This piece sits between the last gear unit of a robot wrist and the tool flange, turns with both, and shields the gap round the gear's output from scale and oil mist. Datum: the output's face, z toward the tool; mm.

- Output: Ø93.9, standing 12 proud of a fixed housing Ø133.
- Twelve M6 screws on Ø70, the first at 15°, pass through into the output.
- A 6 mm dowel at x 28.2 stands 10 over the output and clocks spacer and flange.
- The tool flange's back lies at z 4; its Ø40 bore is to be centred here.
- A zero mark on the −y side faces one on the housing.
- Twist up to 410 N m.
- 400 a year.

Everything that locates here is round, so the spacer is turned from C45. The cup, holes and slot are then milled in one clamping, which keeps them true to each other.

It is a cup over the output: a floor 4 mm thick sets the flange's plane, and a skirt 11 mm deep reaches to 1 mm from the fixed housing. That narrow gap keeps flakes and splashes off the joint; fine scale and oil mist can still drift through 1 mm, and the gear unit's own seal has to stop those. The skirt is 112 mm across, which leaves a 9 mm wall and room for the zero mark.

A spigot of 39.97 mm, 3 mm high, centres the flange. The dowel passes through a slot 6.05 mm wide and 1 mm longer each way, so it only clocks the piece.

Twelve M6 screws at about 13 kN carry the twist by friction: 156 kN × 0.1 × 0.035 m = 546 N m, above the 410 asked. Nickel plating guards the steel against rust.

The part in CadQuery (millimetres):

```python
"""Flange spacer."""

import math
import cadquery as cq

LEAD_IN = 0.8
PIN_PLAY, PIN_SLACK = 0.05, 1  # a dowel's slot is so much over that size across, and each way along
CLEARANCE = {3: 3.4, 4: 4.5, 5: 5.5, 6: 6.6, 8: 9, 10: 11, 12: 13.5, 14: 15.5, 16: 17.5}
DRILL_POINT = 140


def zero_mark(level, z):
    """It lines up with its fellow across the joint when the axis stands at zero, and so finds the motor's turn; the encoder gives the rest"""
    d, depth, above = 4, 4, 1
    tip = depth + d / 2 / math.tan(math.radians(DRILL_POINT / 2))
    return (
        cq.Workplane("XY", origin=(0, level, z))
        .polyline([(0, -above), (d / 2, -above), (d / 2, depth), (0, tip)])
        .close()
        .revolve(360, (0, 0), (0, 1))
    )


def pin_slot(spot, d, depth):
    """The seat of a dowel that only clocks a piece. It points away from the spigot or dowel that places the piece, and so takes up the error in their distance."""
    width = d + PIN_PLAY
    return (
        cq.Workplane("XY")
        .center(*spot)
        .rect(width + 2 * PIN_SLACK, width)
        .extrude(depth)
        .edges("|Z")
        .fillet(width / 2 - 0.5)
    )


# sealed cycloidal reducer 25N, 245 N m, ratio 41; its carrier's face is z = 0 and the rest lies below
REDUCER_6_FLANGE = (133, -40, -12)  # diameter, from, to
REDUCER_6_CARRIER = 94
REDUCER_6_CARRIER_SCREWS = (70, 12, 15, 6)  # circle, count, first angle, size
FIT = 0.03

CASE_6_X = 122
CARRIER_6_X = CASE_6_X - REDUCER_6_FLANGE[1]
FLANGE_X = 166
SPACER_D = 112
FLANGE_PILOT = (40, 3)
SPACER_LOW = REDUCER_6_FLANGE[2] + 1  # the spacer is a cup over the carrier


def spacer_profile():
    """Levels from the carrier's face of reducer 6."""
    r, high, pilot = SPACER_D / 2, FLANGE_X - CARRIER_6_X, (FLANGE_PILOT[0] - FIT) / 2
    top = high + FLANGE_PILOT[1]
    return [
        (0, SPACER_LOW),
        (r - 1, SPACER_LOW),
        (r, SPACER_LOW + 1),
        (r, high),
        (pilot, high),
        (pilot, top - 0.5),
        (pilot - 0.5, top),
        (0, top),
    ]


FLANGE_DOWEL = (0.3 * REDUCER_6_CARRIER, 0)  # one pin clocks the carrier, the spacer and the flange

seat_r = REDUCER_6_CARRIER / 2
carrier_seat = (
    cq.Workplane("XZ")
    .polyline([
        (0, SPACER_LOW),
        (seat_r + LEAD_IN, SPACER_LOW),
        (seat_r, SPACER_LOW + LEAD_IN),
        (seat_r, 0),
        (0, 0),
    ])
    .close()
    .revolve(360, (0, 0), (0, 1))
)

circle, count, first, size = REDUCER_6_CARRIER_SCREWS
flange_screws = (
    cq.Workplane("XY")
    .polarArray(circle / 2, first, 360, count)
    .circle(CLEARANCE[size] / 2)
    .extrude(FLANGE_X - CARRIER_6_X + 1)
)

spacer = (
    cq.Workplane("XZ")
    .polyline(spacer_profile())
    .close()
    .revolve(360, (0, 0), (0, 1))
    .cut(carrier_seat)
    .cut(flange_screws)
    .cut(pin_slot(FLANGE_DOWEL, 6, FLANGE_X - CARRIER_6_X + 0.5))
    .cut(zero_mark(-SPACER_D / 2, SPACER_LOW + 5))
)

result = spacer
```
